In a small combat robot each gear motor slides into a round sleeve of the frame. This part fixes the motor there and takes its turning reaction. The datum is the gearbox's middle, looking at its front.
- The sleeve's end is flat, 37.4 mm inside and 41 mm outside. Two M3 inserts beside it sit at (-22.3, ±7.3).
- The gearbox has six M3 threads, 3 mm deep, on a 31 mm circle, the first at (15.5, 0). Its face lies 10 mm inside the sleeve's end, bridged by 10 mm spacers of 6 mm diameter. The screws are M3 x 14.
- A hexagon hub, 12.7 mm across flats, turns about (-7, 0) and passes through.
- The wheel starts 7.5 mm outside the sleeve's end.
- Stall torque is 0.3 N m.
- Four a year; members fit them with a hexagon key.

The forces are small: 0.3 N m on a 15.5 mm radius is 6.5 N at each of three gearbox screws. The two insert screws, 14.5 mm apart, take at most 21 N each. A flat plate will do, laser-cut from 6061 and tumbled.

The screws set a lower limit on thickness. An M3 x 14 through a 10 mm spacer would bottom in the 3 mm thread if the plate were under 1 mm. At 1.52 mm the screws engage 2.5 mm and still clamp.

The disc is 40 mm across, so it covers the 37.4 mm bore and rests on the sleeve's rim. A rounded lug reaches out on the shaft's side to the two inserts. I use every second gearbox thread, which keeps the holes clear of the hub. The hub's corners sweep 14.7 mm, so its opening is 16.5 mm and leaves 0.9 mm all round. All screw holes are 3.4 mm.

The part in CadQuery (millimetres):

```python
"""Face plate."""

import math
import cadquery as cq

GEARBOX_OFF = 7  # the gearbox's middle lies so far ahead of the shaft
GEARBOX_RING = 31
FACE_PLATE_D = 40
FACE_PLATE_T = 1.52
FACE_PLATE_HOLE = 16.5  # round the wheel's hub
BOSS_D = 8
LUG_R = 23.5
LUG_ANGLES = (162, 198)
M3_CLEAR = 3.4


def polar(radius, angle):
    return radius * math.cos(math.radians(angle)), radius * math.sin(math.radians(angle))


LUGS = [polar(LUG_R, angle) for angle in LUG_ANGLES]
GEARBOX_HOLES = [polar(GEARBOX_RING / 2, 60 * k) for k in range(6)]


def lugged_disc():
    """A disc about the gearbox's middle, with the lug behind it."""
    lug = (
        cq.Workplane("XY")
        .center(LUGS[0][0] / 2 - BOSS_D / 4, 0)
        .rect(BOSS_D / 2 - LUGS[0][0], 2 * LUGS[0][1] + BOSS_D)
        .extrude(FACE_PLATE_T)
        .edges("|Z")
        .fillet(BOSS_D / 2)
    )
    return cq.Workplane("XY").circle(FACE_PLATE_D / 2).extrude(FACE_PLATE_T).union(lug)


plate = (
    lugged_disc()
    .faces(">Z")
    .workplane(origin=(0, 0, 0))
    .pushPoints(LUGS + GEARBOX_HOLES[::2])
    .hole(M3_CLEAR)
    .pushPoints([(-GEARBOX_OFF, 0)])
    .hole(FACE_PLATE_HOLE)
)

result = plate
```
